- Parts each terminal from its carrier strip in a press-driven crimping tool, then returns by itself.
- Datum: crimp centre x = 0, cutting plane y = 0 (front negative), base z = 0.
- Guide: upright slot 9 mm wide, y −10 to 0.
- Fixed blade: anvil face at y = 0, top edge z = 28.4 under the tab. Its window, x ±5.1, z 9.5 to 15, 2.5 mm deep, can limit travel.
- Carrier: brass, 0.25 mm thick, at y −3.9 to −0.9 on z = 28.5; enters from the left. Tabs 1 mm wide.
- Punch: x −6.5 to −1.7, y −9 to −3; comes down to z = 32.2, or 0.95 mm lower if the press is set low.
- Return spring: 6 mm across, at y = −5, standing on z = 2; 16 mm long at rest.
- Wire: comes from the front over x = 0 into the terminal, whose floor is at z = 28.75.
- Cutting force 200 N with a worn edge; 3,600 cuts an hour; 1,000 pieces a year.

A clean cut in 0.25 mm brass needs a small, steady gap. The body is 0.03 mm smaller than its slot both ways, so the gap stays within about an eighth of the stock.

The carrier runs in a groove whose upper edge does the cutting. On the left the groove flares to about 2 mm to catch the strip's end. A horn reaches z = 33.2, so the punch pushes the shear down 1 mm. The edge starts at 28.9 and ends 0.5 mm below the fixed blade's, which parts the tab fully.

Beside the horn a trough lets the wire in. With the shear down, its floor is at 28.8, about level with the terminal's. The lip under it is 0.8 mm thick, stiffened by the horn and the right shoulder.

A tang in the anvil's window stops the return and allows 2.5 mm of travel, more than the 1.95 mm of a low press. The spring sits in a 6.5 mm blind hole.

D2 keeps its edge. The shape has features from several sides, so it is milled, then hardened, with the fits eroded and ground.

The part in build123d (millimetres):

```python
"""Floating shear."""

from typing import NamedTuple
from build123d import *

RIGHT = (1, 0, 0)
BACK = (0, 1, 0)
UP = (0, 0, 1)
CUT = Mode.SUBTRACT
PITCH = {3: 0.5, 4: 0.7, 5: 0.8, 6: 1, 8: 1.25}  # ISO metric coarse
FINE = 0.03
EDGE, DRILL_POINT = 0.5, 0.3


class Holes(NamedTuple):
    at: list  # middles of the mouths
    along: tuple
    d: float
    depth: float
    kind: str = "through"  # any of: through, tap, ream, grind, flat, blind
    counterbore: tuple = None  # diameter, depth
    countersink: float = None


STRIP_Z = 28.5  # top of track and anvils
SHEAR_W = 9
SHEAR_D = 10
SHEAR_Z = 12
SHEAR_TOP = 30.8
HORN_TOP = 33.2
TROUGH_Z, CARRIER_GROOVE_Y = STRIP_Z + 1.3, -4.4
TANG_L, TANG_H = 2, 3  # hooks into the insulation anvil
SHEAR_X = (SHEAR_W - FINE) / 2
SHEAR_FRONT = [(-SHEAR_X, SHEAR_Z), (SHEAR_X, SHEAR_Z), (SHEAR_X, SHEAR_TOP), (2.3, SHEAR_TOP), (1.3, TROUGH_Z, 1.5),
               (-2, TROUGH_Z, 2), (-2, HORN_TOP), (-SHEAR_X, HORN_TOP)]
SHEAR_SIDE = [(FINE - SHEAR_D, SHEAR_Z), (TANG_L, SHEAR_Z), (TANG_L, SHEAR_Z + TANG_H), (0, SHEAR_Z + TANG_H), (0, STRIP_Z - 0.2),
              (CARRIER_GROOVE_Y, STRIP_Z - 0.2, 0.3), (CARRIER_GROOVE_Y, STRIP_Z + 0.5, 0.3), (0, STRIP_Z + 0.4),  # raked to the cutting edge
              (0, TROUGH_Z - 0.1), (-1, HORN_TOP), (-7.5, HORN_TOP), (-7.5, SHEAR_TOP + 0.2), (FINE - SHEAR_D, STRIP_Z)]
SHEAR_MOUTH = [(-5, STRIP_Z - 1.1), (-2, STRIP_Z + 0.1), (-5, STRIP_Z + 1.5)]  # leads the carrier in
SHEAR_HOLES = {"spring": Holes([(0, -SHEAR_D / 2, SHEAR_Z)], UP, 6.5, 6, "flat")}


def front(y):
    """Sketch plane (x, z) whose normal points to the front."""
    return Plane.XZ.offset(-y)


def outline(points):
    """A polygon; the third number of a corner is its radius."""
    with BuildSketch() as sketch:
        Polygon(*[p[:2] for p in points], align=None)
        for x, y, radius in (p for p in points if len(p) == 3):
            fillet(sketch.vertices().sort_by_distance((x, y))[0], radius)
    return sketch.sketch


def plate(points, y0, y1, mode=Mode.ADD):
    extrude(front(y0) * outline(points), y1 - y0, dir=BACK, mode=mode)


def side_plate(points, x0, x1, mode=Mode.ADD):
    extrude(Plane.YZ.offset(x0) * outline(points), x1 - x0, dir=RIGHT, mode=mode)


def centred(width):
    return -width / 2, width / 2


def rod(d, z0, z1, mode=Mode.ADD):
    with Locations((0, 0, (z0 + z1) / 2)):
        Cylinder(d / 2, z1 - z0, mode=mode)


def turned(profile, mode=Mode.ADD):
    """Revolves (diameter, z) points about the z axis."""
    points = [(0, profile[0][1]), *[(d / 2, z) for d, z in profile if d], (0, profile[-1][1])]
    with BuildPart() as body:
        revolve(Plane.XZ * outline(points), Axis.Z)
    add(body.part, mode=mode)


def facing(point, way):
    return Plane(point, z_dir=way).location


def drill(table):
    for h in table.values():
        with Locations(*[facing(p, h.along) for p in h.at]):
            rod(h.d, -EDGE, h.depth, CUT)
            if h.kind == "tap":
                rod(h.d - PITCH[h.d], 0, h.depth + 2 * PITCH[h.d], CUT)
            if h.kind == "blind":
                turned([(h.d, h.depth), (0, h.depth + DRILL_POINT * h.d)], CUT)
            if h.counterbore:
                rod(h.counterbore[0], 0, h.counterbore[1], CUT)
            if h.countersink:
                turned([(h.countersink, 0), (0, h.countersink / 2)], CUT)


with BuildPart() as shear:
    plate(SHEAR_FRONT, -SHEAR_D, TANG_L)
    side_plate(SHEAR_SIDE, *centred(SHEAR_W), Mode.INTERSECT)
    plate(SHEAR_MOUTH, CARRIER_GROOVE_Y, 0, CUT)
    drill(SHEAR_HOLES)

result = shear.part
```
